Datum for this belly cover of a small quadcopter: the floor under its centre, x left, y rearward, z up, mm. The craft stands on separate legs, so stay above z = 0.

- Main board: underside at 23.2, with tabs 3 wide reaching 18.4 out on the diagonals. Its struts, 2 wide, pass through the walls, between radii 29 and 31 about (±48, 0) and (0, ±48). So does a tongue for the USB socket, 8 wide, reaching x = 22.2.
- Upper shell: roughly an octagon 41 wide, rim at 23.7. Its sprung hooks, 3.2 wide, 4.3 rearward of each diagonal, have barbs from 19.0 in to 18.4; their catches rise outward at 35° to z 23.1.
- Display: 20 wide, 0.8 thick, back at y = -19, z 1.6 to 22.9, facing forward. Steady its foot.
- Two transducers, 9.8 round, at (±7.5, -10), faces down at z 13.
- Battery: 25 wide, 32 long, 11.5 deep with its tape, 14 g, removable from below.
- Battery plug: 3.2 × 5.9, keyed, at (-17.3, 1.8).
- Under the board: USB socket 7.5 × 2.45 on the left, card holder 13.2 × 1.85 at the rear.

Make 15,000 a year.

The battery decides the shape. It is 32 mm long and has to start behind the transducers, so it can't end inside the body. I give it a bay about 26 wide and 7.3 deep, open below and at the rear. The bay's roof is at 19.3, and with a 1 mm wall it still clears the card holder.

The shell is moulded in PC-ABS, walls 1 mm. The belly lies at 12, so the transducers sit 1 mm inside it in 10.2 mm wells. A frame, 1.2 mm thick at its sides and foot, runs down round the display to 0.1 above the floor. That protects the board's lower edge, but the frame will touch in a hard landing. A slide forms its open front.

Two ribs press the display's foot forward against a keeper at each lower corner, which laps it by 0.5.

Lugs standing 0.6 out take the hooks. Their undersides slope like the barbs and meet them with 0.1 of interference, so the joint stays tight.

CAD program (CadQuery, mm):

```python
"""Lower shell."""

import math
import cadquery as cq

ARMS = {"front right": -135, "front left": -45, "rear left": 45, "rear right": 135}
BOARD_Z = 23.2
SEAM = 23.7
BELLY = 12
DRAFT = math.tan(math.radians(1))
PLAY = 0.2  # on each side between a board and a moulding
SNUG = 0.1
CATCH_SLOPE = math.tan(math.radians(35))
SEAM_GAP = 0.2  # the rims stand apart, so that both shells bear on the board
STRUT_CENTRE = 48
STRUT_R = 29
TAB_W = 3
TONGUE_HALF = 4
WALL = 1
EDGE_R, FRAME_WALL, FRAME_BLEND = 0.4, 1.2, 0.8
INSIDE_R = WALL / 2  # in the corners between walls
HALF_W, NOSE_HALF, NOSE_Y, TAIL_Y, BELLY_TAIL_Y = 20.5, 11.8, -22, 21.4, 19.7
DIAGONAL, HAUNCH, HAUNCH_Y = 26, 27.4, 11.1
RECESS_HALF = 10.2
RIB_V = 4.3
RIB_W = 3.2
LUG_OUT, LUG_H, LUG_LEAD = 0.6, 0.5, 0.25  # the lugs, one for each of the upper shell's hooks
STRUT_NOTCH = (6, 10.8)
SIDE_NOTCH, NOSE_NOTCH_Y = (2.4, 7.1), -18.6
LOWER_RIM = SEAM - SEAM_GAP
CATCH_Z = LOWER_RIM - LUG_H
BAY_HALF, BAY_FRONT, BAY_Z, BAY_R, FIN_Y = 13, -4, 19.3, 0.8, 12.2
FRAME_FOOT, FRAME_BACK, FRAME_BACK_FOOT = 0.1, -16.2, -17.6
KEEPER_LAP, KEEPER_T, KEEPER_TOP, KEEPER_LEAD, DISPLAY_NIP = 0.5, 1, 4.4, 0.4, 0.04  # two ribs press the display's foot against a keeper at each corner
PLUG_AT, PLUG_WINDOW, PLUG_KEY = (-17.3, 1.8), (3.7, 6.4), 0.8
DISPLAY_W = 20
DISPLAY_T = 0.8
DISPLAY_BACK = -19
LED_PITCH = 2.4
SONAR_AT = (7.5, -10)
SONAR_D = 9.8
USB_W = 7.5
USB_H = 2.45
CARD_HOLDER = (13.2, 14, 1.85)
ON_FLOOR = (True, True, False)
WALL_U = DIAGONAL / math.sqrt(2)


def hand(angle):
    """+1 on the craft's left, -1 on its right: the two sides mirror each other."""
    return 1 if abs(angle) < 90 else -1


def on_arm(angle, u, v=0):
    """The point u along an arm and v across it."""
    c, s = math.cos(math.radians(angle)), math.sin(math.radians(angle))
    return u * c - hand(angle) * v * s, u * s + hand(angle) * v * c


def both_sides(points):
    return [*points, *[(-x, y) for x, y in reversed(points)]]


def plan(inset, tail=TAIL_Y, nose_front=0, nose_side=0):
    """The body's corners, so far inside the seam's outline; the nose's front and sides may lie further in."""
    half, nose, front = HALF_W - inset, NOSE_HALF - inset - nose_side, NOSE_Y + inset + nose_front
    diagonal, haunch = DIAGONAL - inset * math.sqrt(2), HAUNCH - inset * math.sqrt(2)
    step, back = HAUNCH_Y - inset, tail - inset
    return both_sides([(nose, front), (nose, nose - diagonal), (half, half - diagonal), (half, haunch - half),
                       (haunch - step, step), (diagonal - step, step), (diagonal - back, back)])


def lean(z):
    """How far the draft has drawn a shell's wall in at this height."""
    return abs(z - SEAM) * DRAFT


def is_tall(shape):
    return shape.BoundingBox().zlen > 10


def at_height(edges, z):
    """Those of the edges that lie level at this height."""
    return [e for e in edges if all(abs(end.Z - z) < 0.01 for end in e.Vertices())]


def tapered(*levels):
    """A ruled body through outlines, each given as (height, corners)."""
    outlines = [cq.Wire.makePolygon([cq.Vector(x, y, z) for x, y in corners], close=True) for z, corners in levels]
    return cq.Workplane(obj=cq.Solid.makeLoft(outlines, True))


def prism(corners, z0, z1):
    return cq.Workplane("XY", origin=(0, 0, z0)).polyline(corners).close().extrude(z1 - z0)


def oblong(x0, x1, y0, y1):
    return [(x0, y0), (x1, y0), (x1, y1), (x0, y1)]


def arm_oblong(angle, u0, u1, v0, v1):
    return [on_arm(angle, u, v) for u, v in oblong(u0, u1, v0, v1)]


def arm_section(angle, v):
    """An upright plane along an arm, v beside its middle: x runs outward, y up."""
    x_dir = cq.Vector(*on_arm(angle, 1), 0)
    return cq.Plane(origin=(*on_arm(angle, 0, v), 0), xDir=x_dir, normal=x_dir.cross(cq.Vector(0, 0, 1)))


def board_notches(z0, z1):
    """Where the struts and the USB tongue pass the walls, and the four tabs, which locate the shells."""
    base = cq.Workplane("XY", origin=(0, 0, z0))
    notches = prism(oblong(HALF_W - 1.6, HALF_W + 2, -TONGUE_HALF - PLAY, TONGUE_HALF + PLAY), z0, z1)
    notches = notches.union(
        base.rarray(2 * HALF_W - 1, sum(SIDE_NOTCH), 2, 2).rect(3, SIDE_NOTCH[1] - SIDE_NOTCH[0]).extrude(z1 - z0))
    for a in ARMS.values():
        for side in (-1, 1) if a > 0 else (1,):
            v0, v1 = sorted(side * v for v in STRUT_NOTCH)
            notches = notches.union(prism(arm_oblong(a, WALL_U - 2, WALL_U + 3, v0, v1), z0, z1))
        notches = notches.union(
            prism(arm_oblong(a, WALL_U - 2, WALL_U + 2, -TAB_W / 2 - SNUG, TAB_W / 2 + SNUG), z0, z1))

    nose_lip = (
        base.center(0, -STRUT_CENTRE).circle(STRUT_R - PLAY).extrude(z1 - z0)
        .intersect(base.rect(2 * RECESS_HALF + 0.6, 2 * STRUT_CENTRE).extrude(z1 - z0))
    )
    nose = (
        prism(oblong(-NOSE_HALF - 1, NOSE_HALF + 1, NOSE_Y - 1, NOSE_NOTCH_Y), z0, z1)
        .cut(nose_lip)
        .cut(base.rect(2 * RECESS_HALF - 6, 2 * STRUT_CENTRE).extrude(z1 - z0))
    )
    return notches.union(nose)


def frame_back(z):
    return FRAME_BACK_FOOT + (FRAME_BACK - FRAME_BACK_FOOT) * (z - FRAME_FOOT) / (BELLY - FRAME_FOOT)


def belly_plan(inset, z):
    """The lower shell's corners at this height; its inside (inset WALL) is open at the front."""
    front, frame = (-3, FRAME_WALL) if inset else (0, 0)
    return plan(inset + (SEAM - z) * DRAFT, BELLY_TAIL_Y, front, frame - inset)


def with_frame(inset, *levels):
    """The belly through these levels, and the display frame blended in under it."""
    front, frame = (-3, FRAME_WALL) if inset else (0, 0)
    frame_levels = []
    for z in (FRAME_FOOT + frame, BELLY + inset):
        half = NOSE_HALF - frame - lean(z)
        frame_levels.append((z, oblong(-half, half, NOSE_Y + inset + front + lean(z), frame_back(z) - inset)))
    return (
        tapered(*levels)
        .union(tapered(*frame_levels))
        .edges(cq.selectors.NearestToPointSelector((0, FRAME_BACK - inset, BELLY + inset)))
        .fillet(FRAME_BLEND + inset)
        .clean()
    )


def battery_bay(inset):
    """The bay, open below and to the rear, where its walls end as fins (inset 0), or its hump inside the shell."""
    levels = [(z, inset + (BAY_Z - z) * DRAFT - 0.1) for z in (BELLY - 1, BAY_Z + inset)]
    bay = tapered(*[(z, oblong(-BAY_HALF - out, BAY_HALF + out, BAY_FRONT - out, TAIL_Y)) for z, out in levels])
    bay = (
        bay.edges()
        .filter(lambda e: BELLY < e.Center().z < BAY_Z - 1 and e.Center().y < 0)
        .fillet(BAY_R + inset)
        .clean()
    )
    top = [e for e in at_height(bay.edges().vals(), BAY_Z + inset) if e.Center().y < FIN_Y]
    bay = bay.newObject(top).fillet(INSIDE_R + inset).clean()
    if not inset:
        fins = []
        for z, out in levels:
            half, fin = BAY_HALF + out, FIN_Y - out
            fins.append((z, both_sides([(half - 1, fin - 1.2), (half + 0.2, fin), (HALF_W, fin), (HALF_W, TAIL_Y)])))
        bay = bay.union(tapered(*fins))
    return bay


def lower_body():
    """The lower shell's outside, with display frame and battery bay."""
    body = with_frame(0, *[(z, belly_plan(0, z)) for z in (BELLY, LOWER_RIM)])
    edges = body.edges().vals()
    corners = [e for e in edges if is_tall(e) and e.Center().y > FRAME_BACK + 1]
    bottom = [e for e in at_height(edges, BELLY) if e.Center().y > FRAME_BACK + 3]
    body = body.newObject(corners + bottom).fillet(EDGE_R).clean()
    body = body.edges("<Z").filter(lambda e: abs(e.Center().x) > 1).fillet(EDGE_R).clean()
    return body.cut(battery_bay(0))


def lower_inside():
    """The lower shell's inside, rounded in its corners: deep as far as the haunches, and shallow over the bay behind them."""
    floor, roof, rim = BELLY + WALL, BAY_Z + WALL, SEAM + WALL
    levels = []
    for z in (roof, rim):
        (x, y), tail = belly_plan(WALL, z)[5:7]
        levels.append((z, both_sides([(x + 1.5, y - 1.5), tail])))
    shallow = (
        tapered(*levels)
        .edges()
        .filter(lambda e: e.Center().y > HAUNCH_Y and e.Center().z < SEAM)
        .fillet(INSIDE_R)
    )

    inside = with_frame(WALL, *[(z, both_sides(belly_plan(WALL, z)[:5])) for z in (floor, rim)])
    inside = inside.cut(battery_bay(WALL))
    edges = [e for e in inside.edges().vals() if DISPLAY_BACK <= e.Center().y <= TAIL_Y]
    round_floor = [e for e in at_height(edges, floor) if e.Center().y > FRAME_BACK + 2 or abs(e.Center().x) > 1]
    over_hump = [e for e in edges
                 if e.Center().y >= HAUNCH_Y - 1.5 * WALL and floor + 1 <= e.Center().z <= roof + 1]
    tall = [e for e in edges if is_tall(e)]
    frame_foot = at_height(edges, FRAME_FOOT + FRAME_WALL)
    inside = inside.newObject(round_floor + over_hump + tall + frame_foot).fillet(INSIDE_R).clean()
    return inside.union(shallow)


def socket_mouths():
    """Notches in the lower shell for the USB socket and the card holder."""
    usb = cq.Workplane(origin=(HALF_W, 0, BOARD_Z - USB_H - PLAY)).box(3.2, USB_W + 2 * PLAY, 4, centered=ON_FLOOR)
    card = (
        cq.Workplane(origin=(0, BELLY_TAIL_Y, BOARD_Z - CARD_HOLDER[2] - PLAY))
        .box(CARD_HOLDER[0] + 2 * PLAY, 6, 3, centered=ON_FLOOR)
    )
    finger = cq.Workplane(origin=(0, BELLY_TAIL_Y, BAY_Z + WALL)).box(10.8, 4, 3, centered=ON_FLOOR)
    return usb.union(card).union(finger)


def belly_openings():
    """Wells for the two transducers, and the keyed window of the battery plug."""
    openings = (
        cq.Workplane("XY", origin=(*PLUG_AT, BELLY - 0.5))
        .rect(*PLUG_WINDOW)
        .extrude(WALL + 1)
        .edges("|Z and >X")
        .chamfer(PLUG_KEY)
    )
    for side in (-1, 1):
        at = cq.Vector(side * SONAR_AT[0], SONAR_AT[1], BELLY - 0.5)
        openings = openings.union(cq.Workplane("XY", origin=at).circle(SONAR_D / 2 + PLAY).extrude(WALL + 1))
        openings = openings.union(cq.Workplane(obj=cq.Solid.makeCone(SONAR_D / 2 + 0.8, SONAR_D / 2, 0.8, at)))
    return openings


def lower_room():
    room = lower_inside()
    for side in (-1, 1):
        at = cq.Vector(side * SONAR_AT[0], SONAR_AT[1], BELLY + WALL)
        well = cq.Solid.makeCone(SONAR_D / 2 + PLAY, SONAR_D / 2 + PLAY + 0.12, SEAM - BELLY, at)
        room = room.union(cq.Workplane(obj=well))
    face = DISPLAY_BACK - DISPLAY_T
    for side in (-1, 1):  # a rib behind the display and a keeper before it, each with a lead-in
        x = side * 2 * LED_PITCH
        rib = tapered(*[(z, oblong(x - half, x + half, DISPLAY_BACK + gap, FRAME_BACK + 0.2))
                        for z, half, gap in ((FRAME_FOOT, 0.6, -DISPLAY_NIP), (KEEPER_TOP - 1, 0.55, -DISPLAY_NIP),
                                             (BELLY + WALL / 2, 0.45, 2 * PLAY))])
        x0, x1 = sorted((side * (DISPLAY_W / 2 - KEEPER_LAP), side * NOSE_HALF))
        keeper = tapered(*[(z, oblong(x0, x1, face - KEEPER_T, face - gap))
                           for z, gap in ((FRAME_FOOT, 0), (KEEPER_TOP - 1, 0), (KEEPER_TOP, KEEPER_LEAD))])
        room = room.cut(rib).cut(keeper)
    return room


def add_lugs(body):
    """A lead-in above, and a sloping catch below."""
    root, tip = WALL_U - 0.4, WALL_U + LUG_OUT
    for a in ARMS.values():
        lug = (
            cq.Workplane(arm_section(a, RIB_V))
            .polyline([(root, CATCH_Z - (tip - root) * CATCH_SLOPE), (tip, CATCH_Z), (tip, LOWER_RIM - LUG_LEAD),
                       (tip - LUG_LEAD, LOWER_RIM), (root, LOWER_RIM)])
            .close()
            .extrude(RIB_W / 2, both=True)
        )
        body = body.union(lug)
    return body


def make_lower_shell():
    return (
        add_lugs(lower_body())
        .cut(lower_room())
        .cut(board_notches(BOARD_Z, SEAM + 1))
        .cut(socket_mouths())
        .cut(belly_openings())
    )


result = make_lower_shell()
```
